- Job: the long side of a competition robot's bumper ring, left or right. Four a year.
- Datum: the middle of its length, on its centreline.
- Aluminium cross members, 20 mm square, meet its inner face at ±125 and ±368 mm. The outer two close the ring's corners.
- A 20 mm square aluminium post stands over the inner half of the top at −125 mm, toward the front.
- Corner plates lie on top, with Ø3.8 holes at ±322 and ±344 mm.
- A tray for electronics lies on top, with Ø3.8 holes at 0 and ±90 mm.
- A guide roller stands above each corner on an upright M5 bolt at ±368 mm; the bolt's head is Ø8.5 x 5.
- Foam covers the outer face and the underside, so nothing may stand out there.
- Load: a steady 250 N push from the side.

One uninterrupted tube, 756 mm long, keeps the ring's side straight and ends flush with the outer cross members. The longest span is 250 mm, so 250 N at its middle gives 15.6 N m. Over the 637 mm³ of a 20 x 20 x 1.5 section that is 25 MPa, which suits welded 6063-T6.

The roller's bolt can't have its head under the tube, where the foam is. So the bottom wall gets a Ø9.5 hole that lets the head through, and the top wall a Ø5.5 hole. The head then bears against the top wall from inside.

Plates and tray are held by thread-forming screws in Ø2.7 pilots along the top centreline. A side push bends the tube about an upright axis and neither stretches nor squeezes that line, so these holes hardly weaken it. The whole pattern is symmetrical, and one tube serves on either side.

The model, in CadQuery:

```python
"""Side tube. Runs out to the corners of the ring, where the heads of the rollers' bolts sit inside it."""

import cadquery as cq

SIDES = (1, -1)


def both(*sizes):
    return [side * size for size in sizes for side in SIDES]


CLEAR = {2: 2.4, 2.5: 2.9, 2.9: 3.2, 3: 3.4, 3.5: 3.8, 4: 4.5, 5: 5.5}
PILOT = {2.9: 2.3, 3.5: 2.7}
TUBE, TUBE_WALL = 20, 1.5
HALF = TUBE / 2
RING_Y = 368
GUSSET_HOLES = (24, 46)
TRAY_SCREWS = (-90, 0, 90)


def drill(stations, d, depth):
    """Holes from the middle of the tube out through its top, or through its bottom if depth is negative."""
    return cq.Workplane("XY").pushPoints([(0, s) for s in stations]).circle(d / 2).extrude(depth)


gussets, corners = both(*[RING_Y - s for s in GUSSET_HOLES]), both(RING_Y)

result = (
    cq.Workplane("XZ")
    .rect(TUBE, TUBE)
    .rect(TUBE - 2 * TUBE_WALL, TUBE - 2 * TUBE_WALL)
    .extrude(RING_Y + HALF, both=True)
    .cut(drill([*gussets, *TRAY_SCREWS], PILOT[3.5], HALF))
    .cut(drill(corners, 9.5, -HALF))
    .cut(drill(corners, CLEAR[5], HALF))
)
```
